- Shuts the drain at the lowest end of a spray drone's pump manifold. Taken off by gloved hand to empty the tank.
- Datum: the end face of the drain stub.
- The stub has an M36 × 2 male thread, running back 14 mm from the face. Its bore is 29 mm at the mouth.
- A flat rubber gasket, 36 × 22 × 2 mm, lies on the face and is to be pressed by 0.3 mm.
- Load: the head of a full tank, about 0.5 m.
- Behind the thread the manifold widens into other pipes, so the cap must end within 13 mm of the face.
- Pesticides, fertiliser, mud, sun.
- Quantity: 3,000 a year.

Half a metre of head on a 36 mm circle pushes with only about 5 N, so the gasket and the hand set the strength, not the liquid. Polypropylene withstands the chemicals.

The thread reaches 12 mm back over the stub, six turns, so the cap starts straight and cannot tip on its gasket. Its floor stands 1.7 mm beyond the face and gives the 2 mm gasket its 0.3 mm of squeeze.

The floor is 2.5 mm thick. To stop it doming and easing off the gasket, three ribs cross on the outside within a raised rim, which adds stiffness without a thick section. The body is 41 mm across, with sixteen ribs for wet gloves. It is moulded with a plain bore, and the thread is cut afterwards, so the mould needs no unscrewing core.

CAD program (CadQuery, mm):

```python
"""Drain cap. z points out of the drain: the stub's end face is at z = 35, and the cap's open end at z = 23."""

import cadquery as cq

DRAFT = 1
UNION_D = 36
UNION_FROM = 23
NUT_D = 41
PIPE_BORE = 22
DRAIN_END = 35

UNION_GASKET = (UNION_D, PIPE_BORE, 2)
SQUEEZE = 0.3
DRAIN_FLOOR = DRAIN_END + UNION_GASKET[2] - SQUEEZE


def turned(profile):
    """A profile of (radius, height) revolved about the z axis."""
    return cq.Workplane("XZ").polyline(profile).close().revolve(360, (0, 0), (0, 1))


def grips(count, r, width, proud, z0, z1):
    """Ribs for the fingers round a cap or nut."""
    section = cq.Sketch().rect(proud + 1.5, width).vertices().fillet(0.9)
    rib = (
        cq.Workplane("XY", origin=(r + (proud - 1.5) / 2, 0, z0))
        .placeSketch(section)
        .extrude(z1 - z0, taper=DRAFT)
    )
    return [rib.rotate((0, 0, 0), (0, 0, 1), 360 * k / count) for k in range(count)]


r = NUT_D / 2
d = UNION_D
mouth = UNION_FROM
floor = DRAIN_FLOOR

# the cap's wall and floor, with a lead-in at the mouth and a raised rim on top
result = turned([
    (0, floor), (d / 2, floor), (d / 2, mouth + 0.6), (d / 2 + 0.6, mouth),
    (r, mouth), (r - 0.5, floor + 2), (16.5, floor + 2), (16.3, floor + 5),
    (14.5, floor + 5), (14.3, floor + 2.5), (0, floor + 2.5),
])

# the outer top edge, second in radius to the edge at the mouth
result = result.edges(cq.selectors.RadiusNthSelector(-2)).fillet(1)

for grip in grips(16, r, 3.5, 1.3, mouth, floor):
    result = result.union(grip)

# stiffening ribs and ring inside the rim
rib = cq.Workplane("XY", origin=(0, 0, floor + 2)).rect(30, 1.4).extrude(2.5, taper=2)
for a in (0, 60, 120):
    result = result.union(rib.rotate((0, 0, 0), (0, 0, 1), a))

result = result.union(
    turned([(7, floor + 2), (8.5, floor + 2), (8.4, floor + 4.5), (7.1, floor + 4.5)])
)
```
